The outer half of a robot's drive sprocket takes the full 0.6 N m from the hub and passes half of it to an inner disc through three M3 pillars on an 11 mm radius, at 60, 180 and 300 degrees from a tooth gap. The hub ends in a 15 mm shoulder and a stub 8 mm in diameter and 1.8 mm long, with two flats 6.4 mm apart, closed by an M4 screw with a 9 mm washer. The track it drives has 8 mm pitch, knuckles of 2 mm radius and windows 3.4 mm wide, and takes eighteen links to the turn; 2,000 discs are needed a year, for dusty use.

At 2,000 a year a die for this outline doesn't pay, so the disc is laser cut from 2 mm 5052 aluminium, tumbled and anodised. The laser cuts the keyed centre and the teeth together, which fixes their angle to each other.

The centre is an 8.3 mm hole with flats 6.7 mm apart, 0.3 mm looser than the stub. Each flat on the stub is 4.8 mm long, but the play lets the disc turn almost 4 degrees before the stub's corners touch, so only the ends of the flats bear. 0.6 N m over a 4.4 mm arm is 136 N, which brings 0.4 x 1.8 mm of each flat to about 190 MPa, where 5052-H32 yields. The flats are therefore only a stop, and the screw's clamp must carry the drive. The disc is 0.2 mm thicker than the stub is long, so the washer clamps it hard on the shoulder. Tightened to 1.5 N m, the M4 screw pulls with about 1,875 N; the 9 mm washer presses only on the rim of the hole, and with a friction of 0.15 at 4.2 mm radius that holds 1.2 N m, twice the load.

The eighteen teeth stand on a 23.04 mm pitch radius, with seats of 2.1 mm radius and tips at 50 mm diameter. Three curved windows save weight, and three 2.5 mm holes lie outside the screw holes.

CAD program (CadQuery, mm):

```python
"""Drive disc."""

import math
import cadquery as cq

SHEET = 2  # the disc's thickness
M3_CLOSE = 3.2
WINDOW_R = 1.5
WIDE_RING = 11
PITCH = 8
TEETH, TIP_D, TIP_W, SEAT_R, SEAT_ARC = 18, 50, 1.4, 2.1, 62
PITCH_R = PITCH / 2 / math.sin(math.pi / TEETH)
TOOTHED_WINDOW = (12, 17.5, 60)
SPARE_RING, SPARE_D = 16.5, 2.5
KEY_D = 8
KEY_AF = 6.4
KEY_PLAY = 0.3


def polar(radius, degrees):
    return radius * math.cos(math.radians(degrees)), radius * math.sin(math.radians(degrees))


def windows(inner, outer, arc):
    """Three curved windows, the first on the x axis."""
    window = (
        cq.Workplane("XY")
        .moveTo(*polar(inner, -arc / 2))
        .lineTo(*polar(outer, -arc / 2))
        .threePointArc((outer, 0), polar(outer, arc / 2))
        .lineTo(*polar(inner, arc / 2))
        .threePointArc((inner, 0), polar(inner, -arc / 2))
        .close()
        .extrude(SHEET)
        .edges("|Z")
        .fillet(WINDOW_R)
    )
    three = window
    for angle in (120, 240):
        three = three.union(window.rotate((0, 0, 0), (0, 0, 1), angle))
    return three


def toothed_blank():
    """A sprocket disc without its centre hole; a seat for a link's knuckle lies on the x axis."""
    step = 360 / TEETH
    tip = step / 2 - math.degrees(TIP_W / TIP_D)
    across, along = polar(SEAT_R, 180 - SEAT_ARC)
    seat_r, seat = math.hypot(PITCH_R + across, along), math.degrees(math.atan2(along, PITCH_R + across))
    outline = cq.Workplane("XY").moveTo(*polar(TIP_D / 2, -tip))
    for a in (k * step for k in range(TEETH)):
        outline = (
            outline.lineTo(*polar(seat_r, a - seat))
            .threePointArc(polar(PITCH_R - SEAT_R, a), polar(seat_r, a + seat))
            .lineTo(*polar(TIP_D / 2, a + tip))
        )
        if a < 360 - 1.5 * step:
            outline = outline.lineTo(*polar(TIP_D / 2, a + step - tip))
    return (
        outline.close()
        .extrude(SHEET)
        .edges("|Z")
        .filter(lambda e: math.hypot(e.Center().x, e.Center().y) > TIP_D / 2 - 0.01)
        .fillet(0.6)
        .cut(windows(*TOOTHED_WINDOW))
        .faces(">Z")
        .workplane(origin=(0, 0, 0))
        .polarArray(WIDE_RING, 60, 360, 3)
        .hole(M3_CLOSE)
        .faces(">Z")
        .workplane(origin=(0, 0, 0))
        .polarArray(SPARE_RING, 60, 360, 3)
        .hole(SPARE_D)
    )


key = (
    cq.Workplane("XY")
    .circle((KEY_D + KEY_PLAY) / 2)
    .extrude(SHEET)
    .intersect(cq.Workplane("XY").rect(KEY_AF + KEY_PLAY, 2 * KEY_D).extrude(SHEET))
)

result = toothed_blank().cut(key)
```
